This part steers coolant through the fins of a copper cold plate.

- Fins: 110, running along x, 40 mm long and 3.5 high, with 0.2 mm gaps; the field is 43.8 mm along y. Datum: the fin tips, centred on the field.
- Coolant must enter at both x edges, leave over the middle, and not slip past the field's y ends.
- Room round the fins: 46 x 55 mm.
- Housing ribs press from above, their faces 1.25 mm over the datum. One is a closed loop round the outlet duct, 12 x 47 mm inside with round ends; two run along y at x ±16.5.
- Fin heights vary a little, and the tips must not be crushed.
- Glycol and water, warm, for five years.
- Quantity: 10,000 a year.

A hard plate would touch only the tallest fins and leak over the rest. EPDM follows the tips and stands glycol, so I mould the plate in it by compression.

It is 1.5 mm thick under ribs at 1.25, so it is squeezed by 0.25 mm. It covers the fins' full 40 mm and stops 3 mm short of the room's wall on each x side, where the coolant comes in.

The outlet slot is 3.5 mm wide and 43.4 long, which reaches every channel between the fins.

At each y end a foot drops 3.5 mm to the copper, 0.2 mm from the last fin. Without the feet, coolant would take the open space beside the field and miss the fins.

A low wall on top, 11.8 x 46.8 mm and 1 high, fits inside the duct's rib with 0.1 mm clearance all round. It centres the slot while the block is closed.

CAD program (CadQuery, mm):

```python
"""Jet plate. Lies on the fin tips: coolant enters the fins at both edges and leaves by the slot; two feet shut the ends"""

import cadquery as cq

SKIVE_W, SKIVE_H, SKIVE_T, SKIVE_PITCH, SKIVES = 40, 3.5, 0.2, 0.4, 110
FIELD_L = (SKIVES - 1) * SKIVE_PITCH + SKIVE_T
JET_L = 51
JET_T = 1.5
JET_SLOT = (3.5, FIELD_L - 2 * SKIVE_T)
DUCT_W = 12
RIB_T = 2

# plate and feet in one block, with the room for the fins cut out below
plate = (
    cq.Workplane("XY", origin=(0, 0, -SKIVE_H))
    .rect(SKIVE_W, JET_L)
    .extrude(SKIVE_H + JET_T)
    .edges("|Z")
    .fillet(1)
)
fins = (
    cq.Workplane("XY", origin=(0, 0, -SKIVE_H))
    .rect(SKIVE_W, FIELD_L + 2 * SKIVE_T)
    .extrude(SKIVE_H)
)

# rim that locates the plate in the housing's duct
top = cq.Workplane("XY", origin=(0, 0, JET_T))
rim = top.slot2D(JET_L - 2 * RIB_T - 0.2, DUCT_W - 0.2, 90).extrude(1)
bore = top.slot2D(JET_L - 2 * RIB_T - 2.6, DUCT_W - 2.6, 90).extrude(1)

# jet slot
slot = cq.Workplane("XY").rect(*JET_SLOT).extrude(JET_T).edges("|Z").fillet(0.5)

result = plate.cut(fins).union(rim.cut(bore)).cut(slot)
```
